Crews stand in a covered corridor to work the 400 V board of a compact substation. This floor closes the steel base beneath them, over the cable pit.

Datum: x = 0 at the joint with the next floor plate, y = 0 at mid-width, z = 0 on the bearers.

- Bearer flanges, 50 mm wide, support it at x = -25 to 25, 305 to 355 and 635 to 685. The next plate needs half of the first.
- It meets the end channel's flange at x = 940 and the side channels' at y = ±1285; their tops are at z = 6.
- Load: 1500 N on one spot, anywhere.
- An M12 bolt for the earth bar passes at x = 830, y = 1250.
- A copper strap, 50 x 4 mm, rises through it at x = 921 to 925, centred on y = 1135.
- Damp air from the pit; wet boots.
- 200 a year.

The bearers set the thickness. The widest free span between their flanges is 280 mm, and the plate runs on over them. The bearers twist with the plate and do not clamp it, so a load in an outer bay bends it with about a fifth of load times span. If a strip 300 mm wide shares the load, 3 mm plate sees 1500 x 280 / 5 / (300 x 3² / 6) = 187 MPa, below the 235 MPa yield of S235. At 2 mm it would be 420 MPa, far above it.

The plate is therefore flat, 938 x 2566 x 3 mm, laser cut, with no folds or ribs. It is welded to the channels and bearers and painted with the base. Its joint edge lies on half of the first bearer's flange, so the next plate has the other 25 mm.

A plate of 940 x 2570 mm would fill the opening between the flanges exactly, and a welded frame a millimetre too narrow would not let it in. This one leaves 2 mm at each flange, which the weld closes.

Plain paint is slippery under wet boots. The top coat therefore has non-slip grit wherever crews tread, which is the whole plate up to y = 1200. Beyond that the paint stays smooth, as the earth bar lies on it.

There are two openings. A 13.5 mm hole takes the earth bar's bolt. A round-ended slot of 12 x 64 mm passes the copper strap with at least 3 mm clear on its faces and 6 mm at each edge, so the strap can be lowered in after painting.

The part in CadQuery (millimetres):

```python
"""Corridor floor. Here x = 0 is the middle of the substation, and the joint with the next plate is at x = 1195; y and z are as in the brief."""

import cadquery as cq

LENGTH = 4400
WIDTH = 2700
BASE_FLANGE = 65
BASE_T = 6
FLOOR_T = 3  # the top coat has non-slip grit up to y = 1200
INNER_X, INNER_Y = LENGTH / 2 - BASE_FLANGE, WIDTH / 2 - BASE_FLANGE
FLOOR_SEAM = 1195
FLOOR_GAP = 2  # at each flange, closed by the weld
EARTH_BOSS, EARTH_POST = (1135, 92), 74  # earth terminal on the end channel: its y, and its height above the underside of the base; length of the post behind it, to which the copper strap is bolted
EARTH_BAR_Y = 1250
BOSS_LINK_X = LENGTH / 2 - BASE_T - EARTH_POST
BOSS_LINK_BOLT = (4050 / 2, EARTH_BAR_Y)

result = (
    cq.Workplane("XY")
    .box(INNER_X - FLOOR_GAP - FLOOR_SEAM, 2 * (INNER_Y - FLOOR_GAP), FLOOR_T, centered=(False, True, False))
    .translate((FLOOR_SEAM, 0, 0))
    .pushPoints([BOSS_LINK_BOLT])
    .circle(13.5 / 2)
    .cutBlind(FLOOR_T)
    .pushPoints([(BOSS_LINK_X - 3, EARTH_BOSS[0])])
    .slot2D(64, 12, 90)
    .cutBlind(FLOOR_T)
)
```
